- Closes one end of an open-topped steel box that holds 176 kg of batteries on a robot's deck, and fixes the box down.
- Datum: the wall's inner face on the deck, at the box's middle.
- The box's U-shaped body is 616 wide and 350 high, in 3 mm steel; the wall is welded across its end.
- In the deck, 21 outboard of the datum: M8 threads at ±70 for hold-down screws, and at ±154 for tie rods with a nut at their foot.
- A battery connector hangs on the outside by two M3 screws 19.1 apart, at height 324. It is centred 286 to the robot's right, at both ends of the box.
- Load: the batteries surge at up to 0.5 g.
- Two a year, painted.

The deck threads lie outside the box, so the wall carries its own foot: one sheet of 3 mm S235, laser-cut and folded to an L. It is 616 wide and 350 high, to cover the body's end and meet it edge to edge for welding.

The foot reaches 33 from the inner face. Its four 9 mm holes at 21 take the two screws and let the two tie rods through; the rods' nuts clamp it as well. A surge of 176 × 9.81 × 0.5 = 860 N is thus held by four M8 fixings at each end.

Seen from outside, the connector is on opposite hands at the two ends. I tap its pair of M3 holes at both +286 and −286, so one piece serves front and rear. The foot is drilled and these holes are tapped after folding.

The part in CadQuery (millimetres):

```python
"""Battery wall. Its inner face is x = 0."""

import cadquery as cq

SIDES = (-1, 1)
CLEAR = {2.5: 2.9, 3: 3.4, 4: 4.5, 5: 5.5, 6: 6.6, 8: 9, 10: 11, 12: 13.5}


def grid(xs, ys):
    return [(x, y) for x in xs for y in ys]


def pair(half):
    return (-half, half)


DECK_Z = 286
BATTERY, BATTERY_GAP, BATTERY_PLAY = (176, 296, 350), 12, 3  # J305 case; air between two of them, and to the walls
BOX_T, BOX_H, BOX_FOOT, BOX_BOLT_X, BOX_BOLT_Y = 3, 350, 30, 206, 70
BATTERY_Y = (BATTERY[1] + BATTERY_GAP) / 2
BOX_X, BOX_Y = (size + BATTERY_GAP / 2 + BATTERY_PLAY + BOX_T for size in BATTERY[:2])
BATTERY_PLUG_Y = -286
BATTERY_PLUG_Z = 629
BATTERY_PLUG_SCREWS = grid(pair(19.1 / 2), (-19,))

foot_bolts = (
    cq.Workplane("XY")
    .pushPoints(grid((BOX_BOLT_X - BOX_X + BOX_T,), pair(BOX_BOLT_Y) + pair(BATTERY_Y)))
    .circle(CLEAR[8] / 2)
    .extrude(BOX_T)
)
plug_screws = (
    cq.Workplane("YZ")
    .pushPoints([(s * BATTERY_PLUG_Y + y, BATTERY_PLUG_Z + z - DECK_Z) for s in SIDES for y, z in BATTERY_PLUG_SCREWS])
    .circle(3 / 2)
    .extrude(BOX_T)
)  # drilled for either end

result = (
    cq.Workplane("XZ")
    .polyline([(0, 0), (BOX_T + BOX_FOOT, 0), (BOX_T + BOX_FOOT, BOX_T), (BOX_T, BOX_T), (BOX_T, BOX_H), (0, BOX_H)])
    .close()
    .extrude(BOX_Y, both=True)
    .edges("|Y and <X and <Z")
    .fillet(2 * BOX_T + 1)
    .edges(cq.selectors.NearestToPointSelector((BOX_T, 0, BOX_T)))
    .fillet(BOX_T + 1)
    .cut(foot_bolts)
    .cut(plug_screws)
)
```
